On each flank of a robot, one bracket ties a plastic cover and the misting unit inside it to the steel deck.

- Datum: deck's top face (z = 0) and the robot's centre; y points to the flank.
- The cover has two 2 mm tabs at x = ±134, z = 52, with inner faces at y = 170.5. M4 screws come through them from outside.
- The same screws must reach on into 6 mm holes in the misting unit's wall, to lock it down.
- That wall leans slightly; its nearest point is at y = 165.4.
- The deck is 4 mm steel and can be tapped. It is free out to 225 mm from the robot's centre, except for the end of an M4 stud at x = 0, y = 207, which stands 1 mm proud.
- Load: someone lifts the empty 50 kg robot by the unit's rear grip, so 245 N upward at one rear screw.
- Two per robot, 2,000 a year.

Only 5.1 mm lies between the misting unit and the cover's tabs. A 4 mm web fits there with 1.1 mm to spare, and takes M4 threads directly: 4 / 0.7 gives nearly six turns. No nuts are needed where no spanner reaches, and a long screw can run on into the unit's wall.

The foot has to turn outward, since the unit fills the inside. It is 180 mm wide and has three 4.5 mm holes, 15 mm out from the web's face, clear of the bend.

The tabs are 268 mm apart, so the web widens above the bend to 286 mm. This keeps the bend itself short.

Lifting pulls at x = 134, outside the foot, so the foot's end third takes 245 / 3 + 245 × 134 / 140 = 316 N. The unit's wall pulls about 21 mm inside the row of foot screws. Over a third of the foot's width that is 316 × 21 / (60 × 4² / 6) = 41 MPa, which leaves S235 ample reserve. The foot's edge, 9 mm beyond the row, pries against the deck, so the end screw itself takes 316 × (21 + 9) / 9 = 1053 N. On the 8.78 mm² of an M4 thread that is 120 MPa, which a steel screw bears easily.

The bracket is laser cut, bent once, tapped and zinc plated. It is symmetrical, so both flanks take the same piece.

CAD program (CadQuery, mm):

```python
"""Shoulder bracket.

The origin is on the deck's top face, at the web's outer face (y = 170.5 in the brief). X points to the flank, and Y runs along it.
"""

import cadquery as cq

WALL = 3
CLEAR = {3: 3.4, 4: 4.5, 5: 5.5, 6: 6.6}  # ISO 273 medium
SIDES = (1, -1)
SHOULDER_Z = 325
OVAL_X = 134
OVAL_Z = 374
DECK_T = 4
TOP_DECK_Z = SHOULDER_Z - WALL - DECK_T
BRACKET_T = 4
SHOULDER_FOOT_HOLES = [(15, y) for y in (-70, 0, 70)]
FOGGER_Z = TOP_DECK_Z + DECK_T

top = OVAL_Z + 8 - FOGGER_Z

# Sheet bent along Y; the inner radius is one thickness
sheet = (
    cq.Workplane("XZ")
    .moveTo(24, 0)
    .lineTo(BRACKET_T, 0)
    .tangentArcPoint((-BRACKET_T, 2 * BRACKET_T), relative=False)
    .lineTo(-BRACKET_T, top)
    .lineTo(0, top)
    .lineTo(0, 2 * BRACKET_T)
    .tangentArcPoint((BRACKET_T, BRACKET_T), relative=False)
    .lineTo(24, BRACKET_T)
    .close()
    .extrude(180 / 2, both=True)
)

plate = (
    cq.Workplane("YZ")
    .center(0, top - 36 / 2)
    .rect(2 * OVAL_X + 18, 36)
    .extrude(-BRACKET_T)
    .edges("|X")
    .fillet(6)
    .copyWorkplane(cq.Workplane("YZ"))
    .pushPoints([(s * OVAL_X, OVAL_Z - FOGGER_Z) for s in SIDES])
    .circle(4 / 2)
    .cutBlind(-BRACKET_T)
)

bracket = (
    sheet.union(plate)
    .copyWorkplane(cq.Workplane("XY", origin=(0, 0, BRACKET_T)))
    .pushPoints(SHOULDER_FOOT_HOLES)
    .hole(CLEAR[4])
)

result = bracket
```
